- Holds a rotary seal in front of a motor shaft's bearing in a robot joint, and keeps that bearing in its seat.
- Datum: the housing's seat face; distances run forwards, to the gear.
- Bearing: outer ring 32 mm, standing 1.1 proud; thrust 81 N forwards, 49 from the gear and 32 from the shaft's wave washer.
- Housing: recess 48.5 across; four M2 threads on a 42 circle from 45°, open to the motor behind; an O-ring in its face on a mean diameter of 36.
- Seal: 30 outside, 3 wide, on a turning land of 26.
- Gear: a thin flexing steel hat. Its flat wall begins 2.05 ahead of the datum; its sleeve, 34.4 inside at its widest, runs on forwards from there, with a rounded corner between.
- Grease on the front side, none allowed behind.
- 1,500 pieces yearly.

The room in front is 2.05 mm at the flange, so that is 1.5 mm thick and its four screws are countersunk. The seal does not fit in that depth; it sits in a nose 32.5 mm across, which reaches 5.2 mm forward inside the gear's sleeve with up to 0.95 mm of air around it.

Turning from 6061 suits the shape, with flange face, bearing register and seal seat cut in one chucking. The register, 32.03 mm wide, centres the part on the bearing ring itself, so the lip runs true to the shaft. It is 1.07 mm deep against 1.1 of ring, and so nips a full-width bearing by 0.03 mm.

Register and nose nearly meet: a sharp root would leave 0.5 mm of metal between them. A 0.9 mm sloped root raises that to 1.1 mm. The thrust is only 20 N a screw. A front rim of 26.6 mm bore stops the seal and clears the land by 0.3 mm. The screws stand outside the O-ring in threads that open into the motor, so they are set in thread locker, which keeps the grease out there.

CAD program (build123d, mm):

```python
"""Seal retainer. z = 0 is the housing's seat face; forwards, to the gear, is -z."""

import math
from build123d import *

OUTPUT_H, SPLINE_H, NECK_H = 5, 4, 1
RING_H = 14.1
BRIM_H = 2.4
SEAM, EDGE, LEAD_IN = 0.2, 0.3, 0.5  # chamfers
SLIP = 0.03
SPLINE_Z = OUTPUT_H
INNER_RING_Z = SPLINE_Z + SPLINE_H
RING_Z = INNER_RING_Z + NECK_H
BRIM_Z = RING_Z + RING_H
MOTOR_Z = BRIM_Z + BRIM_H
M2, M3 = 2, 3
CLEAR = {M2: 2.4, M3: 3.5}
RETAINER_PCD, RETAINER_ANGLES, RETAINER_SINK_D = 42, range(45, 360, 90), 4.5
SHAFT_SEAL = (26, 30, 3)
FRONT_BEARING = (25, 32, 4)
FRONT_BEARING_Z = 25.7
RETAINER_SEAT = 0.3
RETAINER_Z, RETAINER_D, RETAINER_T, RETAINER_NIP = MOTOR_Z + RETAINER_SEAT, 48, 1.5, 0.03
NOSE_D, NOSE_H, NOSE_BORE, NOSE_ROOT = 32.5, 5.2, 26.6, 0.9
RETAINER_SHOULDER, SEAL_FLOOR = FRONT_BEARING_Z + RETAINER_NIP - RETAINER_Z, -4.4
SEAL_RETAINER = [
    (NOSE_D, -NOSE_H, LEAD_IN), (NOSE_D, -RETAINER_T, NOSE_ROOT), (RETAINER_D, -RETAINER_T, SEAM), (RETAINER_D, 0),
    (FRONT_BEARING[1] + SLIP, 0, EDGE), (FRONT_BEARING[1] + SLIP, RETAINER_SHOULDER),
    (SHAFT_SEAL[1], RETAINER_SHOULDER, SEAM), (SHAFT_SEAL[1], SEAL_FLOOR), (NOSE_BORE, SEAL_FLOOR), (NOSE_BORE, -NOSE_H)]


def polar(r, angle):
    return r * math.cos(math.radians(angle)), r * math.sin(math.radians(angle))


def on_circle(d, angles, z=0):
    return [(*polar(d / 2, a), z) for a in angles]


def chamfered(section):
    """The corners of a section as (radius, height), with its chamfers cut."""
    points, out = [Vector(p[0] / 2, p[1]) for p in section], []
    for k, (corner, at) in enumerate(zip(section, points)):
        if len(corner) == 3:
            out += [at + (points[j % len(points)] - at).normalized() * corner[2] for j in (k - 1, k + 1)]
        else:
            out.append(at)
    return [(p.X, p.Y) for p in out]


def half_section(section):
    with BuildSketch(Plane.XZ) as sketch:
        Polygon(*chamfered(section), align=None)
    return sketch.sketch


UPWARD = (180, 0, 0)

with BuildPart() as retainer:
    revolve(half_section(SEAL_RETAINER), Axis.Z)
    with Locations(*on_circle(RETAINER_PCD, RETAINER_ANGLES, -RETAINER_T)), Locations(Rot(*UPWARD)):
        CounterSinkHole(CLEAR[M2] / 2, RETAINER_SINK_D / 2, RETAINER_T, counter_sink_angle=90)

result = retainer.part
```
